Nine of these sheets and one closing sheet make the 3.5 mm high stator of a two-phase stepper motor with 1.8° steps, so 540,000 are needed a year. The rotor inside is 16.88 mm across with 50 teeth. Two covers centre the stack by 33.0 mm spigots and clamp it; the case is 28 mm wide. Four M2 screws pass on a 32 mm circle, on the diagonals. Each pole carries a coil of 45 turns, 1.64 mm long along the pole and 0.9 mm deep, over insulation that takes 0.58 mm from the iron. The winding needle enters from the bore. Flux alternates at up to 833 Hz. The sheets must hold together as a stack before they are clamped, and the bore and the arcs of the outline are ground afterwards in one holding.

At 833 Hz thin silicon steel keeps the losses down, and ten layers in 3.5 mm give 0.35 mm: M270-35A, from a progressive die.

Fifty rotor teeth give a 7.2° pitch. Eight poles stand 45° apart, which is 6.25 pitches, so each change of phase moves the rotor a quarter pitch, 1.8°. Each pole has six teeth, parted by grooves 0.6 mm wide and, once the bore is ground, 0.45 mm deep. The ground bore of 17 mm leaves a 0.06 mm gap.

The pole bodies are 2.6 mm wide. The yoke carries half a pole's flux each way, so 1.6 mm at the flats is enough. The slots reach from 9.6 mm radius to an octagon 12.4 mm from centre to side, which holds coil and insulation together, and open to the needle by 0.9 mm.

The outline is a 33.09 mm circle, later ground to 32.99 mm, cut by flats 28 mm apart, with 2.4 mm notches for the screws. Four half-sheared pegs, 1 mm across and 0.2 mm high, grip in pits 0.03 mm smaller in the next sheet.

The sheet is punched with 0.05 mm a side to grind, so its bore is 16.9 mm and its arcs 33.09 mm. Punched at its ground size, and then ground by as much, it would leave a gap of 0.11 mm instead of 0.06 mm, and sit loose in the spigots. The floors of the grooves aren't ground: they lie at 8.95 mm radius from the start, 0.5 mm deep from the punched bore. The closing sheet is ground in the same stack, so its designer is asked for the same bore, arcs and grooves.

CAD program (FreeCAD, mm):

```python
"""Stator sheet, as punched, with stock for grinding on its bore and arcs."""

from math import cos, radians, sin

import FreeCAD as App
import Part
from FreeCAD import Vector

WIDTH = 28
SPIGOT_D = 33
SCREW_PCD = 32
SHEET = 0.35
STATOR_D = SPIGOT_D - 0.01  # ground
STATOR_BORE = 17  # ground; the grooves are set out from it
GRINDING_STOCK = 0.05  # a side, on the bore and the arcs
POLES = 8
POLE_W = 2.6
POLE_TEETH = 6
SHOE_R = 9.6
YOKE_APOTHEM = 12.4
SLOT_R = 0.3
SCREW_NOTCH_D = 2.4
TEETH = 50
TOOTH_ANGLE = 360 / TEETH
GROOVE_W = 0.6
GROOVE_DEPTH = 0.45
SLOT_MOUTH = 0.9
LOCK_D = 1
LOCK_H = 0.2
LOCK_GRIP = 0.03  # each peg is this much larger than its pit
STATOR_LOCK_R, STATOR_LOCK_ANGLE = 14.7, 32


def polar(r, angle, z=0):
    return Vector(r * cos(radians(angle)), r * sin(radians(angle)), z)


def around(shape, angles):
    """Copies of a shape, turned about the sheet's axis."""
    return [shape.rotated(Vector(0, 0, 0), Vector(0, 0, 1), a) for a in angles]


SCREW_ANGLES = [45 + 90 * k for k in range(4)]
POLE_ANGLES = [360 / POLES * k for k in range(POLES)]
SLOT_ANGLES = [a + 180 / POLES for a in POLE_ANGLES]
STATOR_GROOVES = [a + (k - (POLE_TEETH - 2) / 2) * TOOTH_ANGLE for a in POLE_ANGLES for k in range(POLE_TEETH - 1)]
STATOR_LOCK_ANGLES = [STATOR_LOCK_ANGLE + 90 * k for k in range(4)]


def octagon(apothem):
    corners = [polar(apothem / cos(radians(180 / POLES)), a) for a in SLOT_ANGLES]
    return Part.Face(Part.makePolygon(corners + corners[:1]))


def winding_slots():
    """The eight slots between the poles."""
    pole = Part.makeBox(SHOE_R, POLE_W, SHEET, Vector(SHOE_R / 2, -POLE_W / 2, 0))
    slots = octagon(YOKE_APOTHEM).extrude(Vector(0, 0, SHEET))
    slots = slots.cut(Part.makeCylinder(SHOE_R, SHEET))
    slots = slots.cut(around(pole, POLE_ANGLES))
    rounded = []
    for slot in slots.Solids:
        upright = [e for e in slot.Edges if abs(e.CenterOfMass.z - SHEET / 2) < 1e-4]
        rounded.append(slot.makeFillet(SLOT_R, upright))
    return rounded


def slot_mouths():
    mouth = Part.makeBox(3, SLOT_MOUTH, SHEET, Vector(SHOE_R - 1.5, -SLOT_MOUTH / 2, 0))
    return around(mouth, SLOT_ANGLES)


def grooves():
    r = GROOVE_W / 2
    inner = STATOR_BORE / 2 - GROOVE_DEPTH
    outer = STATOR_BORE / 2 + GROOVE_DEPTH
    start, end = Vector(outer - r, -r, 0), Vector(outer - r, r, 0)
    sides = Part.makePolygon([end, Vector(inner, r, 0), Vector(inner, -r, 0), start])
    root = Part.Arc(start, Vector(outer, 0, 0), end).toShape()
    groove = Part.Face(Part.Wire(sides.Edges + [root])).extrude(Vector(0, 0, SHEET))
    return around(groove, STATOR_GROOVES)


def stator_blank():
    blank = Part.makeCylinder(STATOR_D / 2 + GRINDING_STOCK, SHEET)
    blank = blank.common(Part.makeBox(WIDTH, WIDTH, SHEET, Vector(-WIDTH / 2, -WIDTH / 2, 0)))
    notch = Part.makeCylinder(SCREW_NOTCH_D / 2, SHEET, Vector(SCREW_PCD / 2, 0, 0))
    blank = blank.cut(around(notch, SCREW_ANGLES))
    blank = blank.cut(Part.makeCylinder(STATOR_BORE / 2 - GRINDING_STOCK, SHEET))
    blank = blank.cut(winding_slots())
    blank = blank.cut(slot_mouths())
    return blank.cut(grooves())


pits = [Part.makeCylinder((LOCK_D - LOCK_GRIP) / 2, LOCK_H, polar(STATOR_LOCK_R, a)) for a in STATOR_LOCK_ANGLES]
pegs = [Part.makeCylinder(LOCK_D / 2, LOCK_H, polar(STATOR_LOCK_R, a, SHEET)) for a in STATOR_LOCK_ANGLES]

result = stator_blank().cut(pits).fuse(pegs).removeSplitter()
Part.show(result)
```
